- Joins a light box with its sign, about 15 kg together, to the roof of a kiosk and holds it 25 mm clear.
- Datum: the centre of the cable hole in the roof, x to the right, y back.
- The roof has four clearance holes for M6 screws, at x = ±330 and y = -20 and 22. They are driven from inside the cabinet.
- The roof is flat over x = ±410 and starts at y = -48. Ahead of it is the door, whose top is level with the roof and must swing free.
- The underside of the box is steel sheet, flat over x = ±445 and y = -100 to 48.5. The plinth is welded to it, so nothing inside the plinth can be reached afterwards.
- A lamp cable with a grommet for a 20 mm hole passes through at the datum.
- The box comes off for transport through doorways.
- Indoors; coated together with the box.
- 300 a year.

Box and roof must part again, but the screws can only be turned from below. The plinth therefore carries its own M6 clinch nuts, pressed in before it is welded shut under the box.

It is a shallow pan of 3 mm DC01, laser-cut and folded up on all four sides. The 25 mm flanges set the gap and give the welds an edge at the front and at both ends. The back flange stays unwelded: only 0.5 mm of the box's floor stands out behind it, too little for a fillet, and a bead there would hold off the box's back panel. The other three welds, up to 757 mm and twice 81 mm long, carry the 15 kg easily. At 770 mm long and 94 mm wide, the pan takes in all four screws and stays within the flats of box and roof, 2 mm behind the roof's front edge.

The corners are relieved by 6.5 mm, so the four flanges fold without tearing and need no corner welds. A 20 mm hole passes the cable. Mild steel welds to the box and takes the same paint.

The part in build123d (millimetres):

```python
"""Plinth. Its origin is the middle of its underside, 1 behind the brief's datum, with z up.

The constants count y from the kiosk's front, 120 ahead of that datum, and heights from the floor.
"""

import math
from build123d import *

PLATE = 3
CLINCH_HOLE = {3: 4.2, 4: 5.4, 5: 6.4, 6: 8.7}


def grid(us, vs):
    return [(u, v) for u in us for v in vs]


TOP = 1950
BOX_Z = 1975
PLINTH_HALF, PLINTH_YS, PLINTH_SCREWS = 385, (74, 168), grid((-330, 330), (100, 142))
ROOF_WAY = (0, 120)  # for the lamp's cable
WAYS = {"x": (1, 0, 0), "y": (0, 1, 0), "z": (0, 0, 1)}


def across(axis, at):
    return {"x": Plane.YZ.offset(at), "y": Plane.XZ.offset(-at), "z": Plane.XY.offset(at)}[axis]


def pad(axis, start, end, sketch, mode=Mode.ADD):
    extrude(across(axis, start) * sketch, amount=end - start, dir=WAYS[axis], mode=mode)


def cut(axis, start, end, sketch):
    pad(axis, start, end, sketch, Mode.SUBTRACT)


def holes(axis, start, end, points, d):
    cut(axis, start, end, discs(points, d))


def discs(points, d, bore=0):
    with BuildSketch() as sketch, Locations(*points):
        Circle(d / 2)
        if bore:
            Circle(bore / 2, mode=Mode.SUBTRACT)
    return sketch.sketch


def outline(corners):
    """A face through (u, v) or (u, v, corner radius)."""
    points, turns = [Vector(*c[:2]) for c in corners], []
    for i, corner in enumerate(corners):
        here, radius = points[i], corner[2] if len(corner) > 2 else 0
        back, on = (points[i - 1] - here).normalized(), (points[(i + 1) % len(points)] - here).normalized()
        half = math.radians(back.get_angle(on)) / 2
        reach = radius / math.tan(half) if radius else 0
        crown = here + (back + on).normalized() * (radius / math.sin(half) - radius) if radius else None
        turns.append((here + back * reach, crown, here + on * reach))
    with BuildSketch() as sketch:
        with BuildLine():
            for (start, crown, end), following in zip(turns, turns[1:] + turns[:1]):
                if crown is not None:
                    ThreePointArc(start, crown, end)
                if (following[0] - end).length > 1e-6:
                    Line(end, following[0])
        make_face()
    return sketch.sketch


def beside(line, t):
    """The line that lies t to the left of a line of straights."""
    points = [Vector(*p[:2]) for p in line]
    lefts = [Vector(0, 0, 1).cross((b - a).normalized()) for a, b in zip(points, points[1:])]
    return [tuple(p + (m + n) * (t / (1 + m.dot(n))))[:2] for p, m, n in zip(points, lefts[:1] + lefts, lefts + lefts[-1:])]


def strip(line, t, radius=None):
    """The section of a folded sheet whose metal lies left of the line; the inside radius is one thickness unless it is given, for all corners or with one."""
    other = beside(line, t)
    near, far = [line[0]], [other[0]]
    for a, b, c, p in zip(line, line[1:], line[2:], other[1:]):
        left_turn = (b[0] - a[0]) * (c[1] - b[1]) > (b[1] - a[1]) * (c[0] - b[0])
        inside = b[2] if len(b) > 2 else radius or t
        near.append((*b[:2], inside + t * left_turn))
        far.append((*p, inside + t * (not left_turn)))
    return outline(near + [line[-1], other[-1]] + far[::-1])


def moved(points, by):
    return [(u + by[0], v + by[1]) for u, v in points]


def pan(half_w, half_l, height, t):
    """A pan on z = 0 with four upright flanges and relieved corners."""
    relief = 2 * t + 0.5
    with BuildPart() as part:
        pad("y", relief - half_l, half_l - relief, strip([(-half_w, height), (-half_w, 0), (half_w, 0), (half_w, height)], t))
        pad("x", relief - half_w, half_w - relief, strip([(-half_l, height), (-half_l, 0), (half_l, 0), (half_l, height)], t))
    return part.part


with BuildPart() as plinth:
    add(pan(PLINTH_HALF, (PLINTH_YS[1] - PLINTH_YS[0]) / 2, BOX_Z - TOP, PLATE))
    holes("z", 0, PLATE, moved(PLINTH_SCREWS, (0, -sum(PLINTH_YS) / 2)), CLINCH_HOLE[6])
    holes("z", 0, PLATE, moved([ROOF_WAY], (0, -sum(PLINTH_YS) / 2)), 20)

result = plinth.part
```
